- Closes the inboard side of a hub motor, carries its bearing and seal, and drives the brake's disc. It turns with the wheel.
- Datum: the suspension arm's face, z outward along the axle.
- Drum: end face at z 53, bore 144, outside 160, ten M3 threads on a 151 circle.
- Bearing 6005 (47 outside, 12 wide) from z 41 to 53, held both ways; its circlip is 49.5 x 1.75.
- Seal 42 outside, 7 wide, from z 33.
- Brake: disc between z 19 and 26, driven by two flats 42 apart; housing up to z 28 with a 50 hole. Torque 40 Nm.
- Fixed sleeve of 32 inside, up to z 41.
- Windings start at z 56 outside diameter 88; the stator at z 60 outside 64.
- Magnets run 0.6 from the stator.
- Wheel load 700 N; damp floors; 400 a year.

With magnets only 0.6 mm from the stator, the bearing must sit true to the drum. So the 47 mm seat and the 143.9 mm spigot are turned in one chucking, from 6061 bar. The spigot has 0.05 mm of play a side and is 2 mm high, which stays 1 mm short of the windings.

The flange is 4 mm thick, enough to sink the M3 heads. Round the bearing a 58 mm boss runs on to z 59, inside the windings, so the circlip's groove has metal behind it. A shoulder holds the bearing's other side, and the seal sits just outboard of the brake.

Toward the brake the hub narrows to 48 mm with two milled flats. They engage the disc over 5.8 mm. At 40 Nm each flat takes about 2.6 kN on half its width, a mean of 38 MPa and about twice that at its edge, which this alloy bears easily. The bore there is 34 mm and leaves 4 mm of wall behind the flats.

The cover is anodised, with the fits masked.

The model, in FreeCAD:

```python
"""Inner cover."""

import math
import FreeCAD as App
import Part
from FreeCAD import Vector

SIDES = (1, -1)  # the hub's two flats, toward +y and -y
CLEAR = {3: 3.4, 4: 4.5, 5: 5.5, 6: 6.6, 8: 9}
SUNK_HEAD = 2.24  # ISO 10642 head, in thread diameters
LEAD_IN = 0.5


def ring(pcd, count, start=0):
    return [(pcd / 2 * cos(start + 360 * k / count), pcd / 2 * sin(start + 360 * k / count)) for k in range(count)]


def sin(angle):
    return math.sin(math.radians(angle))


def cos(angle):
    return math.cos(math.radians(angle))


DRUM_D = 160
DRUM_BORE = 144
DRUM_FROM = 53
COVER_T = 4
SPIGOT_H = 2
COVER_SCREWS = ring(151, 10)
BEARING_W = 12
SEAL_FROM = 33
SEAL_W = 7
SEAL_BORE = 32
SEAL_D = 42
HUB_BOSS = 58
HUB_BOSS_TO = 59
DOG_D = 48
DOG_FLATS = 42
DOG_FROM = 20
DOG_TO = 32


def countersunk(d, depth, point):
    hole = Part.makeCylinder(CLEAR[d] / 2, depth, point)
    head = Part.makeCone(SUNK_HEAD * d / 2, d / 2, (SUNK_HEAD - 1) * d / 2, point)
    return hole.fuse(head)


def turned(profile):
    """A body of revolution about z, from corners (diameter, z)."""
    points = [Vector(d / 2, 0, z) for d, z in profile]
    face = Part.Face(Part.makePolygon(points + points[:1]))
    return face.revolve(Vector(0, 0, 0), Vector(0, 0, 1), 360)


SPIGOT_D = DRUM_BORE - 0.1
INNER_COVER = [(SEAL_BORE + 2, DOG_FROM), (DOG_D - 1, DOG_FROM), (DOG_D, DOG_FROM + LEAD_IN), (DOG_D, DOG_TO), (HUB_BOSS, DOG_TO), (64, DRUM_FROM - COVER_T), (DRUM_D, DRUM_FROM - COVER_T), (DRUM_D, DRUM_FROM), (SPIGOT_D, DRUM_FROM),
               (SPIGOT_D, DRUM_FROM + SPIGOT_H - LEAD_IN), (SPIGOT_D - 1, DRUM_FROM + SPIGOT_H), (HUB_BOSS, DRUM_FROM + SPIGOT_H), (HUB_BOSS, HUB_BOSS_TO), (48, HUB_BOSS_TO), (46.98, HUB_BOSS_TO - LEAD_IN),
               (46.98, DRUM_FROM + 1.85), (49.5, DRUM_FROM + 1.85), (49.5, DRUM_FROM), (46.98, DRUM_FROM), (46.98, DRUM_FROM - BEARING_W), (SEAL_D + 1, DRUM_FROM - BEARING_W), (SEAL_D, SEAL_FROM + SEAL_W), (SEAL_D, SEAL_FROM), (SEAL_BORE + 2, SEAL_FROM)]

cover = turned(INNER_COVER)
for s in SIDES:  # the flats drive the brake disc
    corner = Vector(-DOG_D / 2, s * (DOG_FLATS / 2 + 5) - 5, DOG_FROM)
    cover = cover.cut(Part.makeBox(DOG_D, 10, DOG_TO - DOG_FROM, corner))
for x, y in COVER_SCREWS:
    cover = cover.cut(countersunk(3, COVER_T, Vector(x, y, DRUM_FROM - COVER_T)))

result = cover
Part.show(result)
```
